Behind the spinning brush of a robot vacuum, crumbs would shoot out under the machine. This part closes that gap and turns them back to the brush.

- Datum: the floor, the robot's centreline and the rear edge of the brush opening, which is 158 mm wide.
- The brush is 19.8 mm in radius, with its axis 19 mm ahead of the edge and 19 mm up.
- Behind the edge is a flat land 6 mm above the floor. A clamp bar, starting 0.8 mm behind the edge, leaves 1.4 mm above the land.
- Screw bosses, 6.8 mm across, begin 4.1 mm behind the edge, 22.2 and 66.5 mm each side of the centreline.
- Two guard wires, 1.2 mm thick, cross the edge 27 mm each side of the centreline, about 3 mm up. Each ends in a 3.4 mm boss on the land, 2 mm behind the edge.
- It must yield to sills and rugs.
- 50,000 a year.

The lip has to bend over sills and spring back, so it is moulded in EPDM. Its blade thins from 1.6 mm at the root to about 1 mm at the tip and slopes forward and down from the opening's edge. The tip ends 1 mm above the floor: low enough to stop crumbs and coarse grit, though finer grains can pass, yet not dragging on a hard floor. At its nearest it stays about 1.3 mm from the bristles.

A 1.6 mm flange, which the clamp squeezes by 0.2 mm, runs 4 mm back, just short of the screw bosses. Two 3.5 mm holes in it fit over the wire bosses, and these also locate the lip. With a straight rear edge, the flange would have only 0.25 mm of rubber behind each hole, which can tear when a rug drags the lip forward. So it has a round ear at each hole, 6 mm across, centred on the hole and reaching 5 mm behind the edge: that leaves 1.25 mm of rubber and clears the screw bosses by 0.9 mm.

The blade is 156 mm wide, 1 mm short of the opening at each end. Two slots, 2.2 mm wide, let the guard wires through with 0.5 mm on each side, so the blade can bend without catching on them.

CAD program (CadQuery, mm):

```python
"""Rear lip. x counts from the robot's centreline and z from the floor; y runs rearward, with the opening's rear edge at y = 50."""

import cadquery as cq

SIDES = (1, -1)  # left, right
WIRE_X = 27
OPENING_X = 79
LIP_Z = 6
WIRE_ENDS = ((8, 8.4), (52, 2.6))

WIRE_HOLES = [(s * WIRE_X, y) for s in SIDES for y, _ in WIRE_ENDS]
LIP_PATH = [(46.2, 1.2), (49.2, LIP_Z + 0.7), (54, LIP_Z + 0.7)]

(tip, low), (knee, _), (end, _) = LIP_PATH
lip = (
    cq.Workplane("YZ")
    .polyline([
        (tip - 0.5, low),
        (tip + 0.5, low - 0.2),
        (knee + 0.6, LIP_Z),
        (end, LIP_Z),
        (end, LIP_Z + 1.6),
        (knee - 0.4, LIP_Z + 1.6),
    ])
    .close()
    .extrude(OPENING_X - 1, both=True)
)

# ears, so that the holes don't tear out
ears = cq.Workplane("XY", origin=(0, 0, LIP_Z)).pushPoints(WIRE_HOLES[1::2]).circle(6 / 2).extrude(1.6)

slots = cq.Workplane("XY").pushPoints([(s * WIRE_X, 50) for s in SIDES]).rect(2.2, 20).extrude(LIP_Z - 0.8)
holes = cq.Workplane("XY", origin=(0, 0, LIP_Z - 0.5)).pushPoints(WIRE_HOLES[1::2]).circle(3.5 / 2).extrude(2.5)

result = lip.union(ears).cut(slots).cut(holes)
```
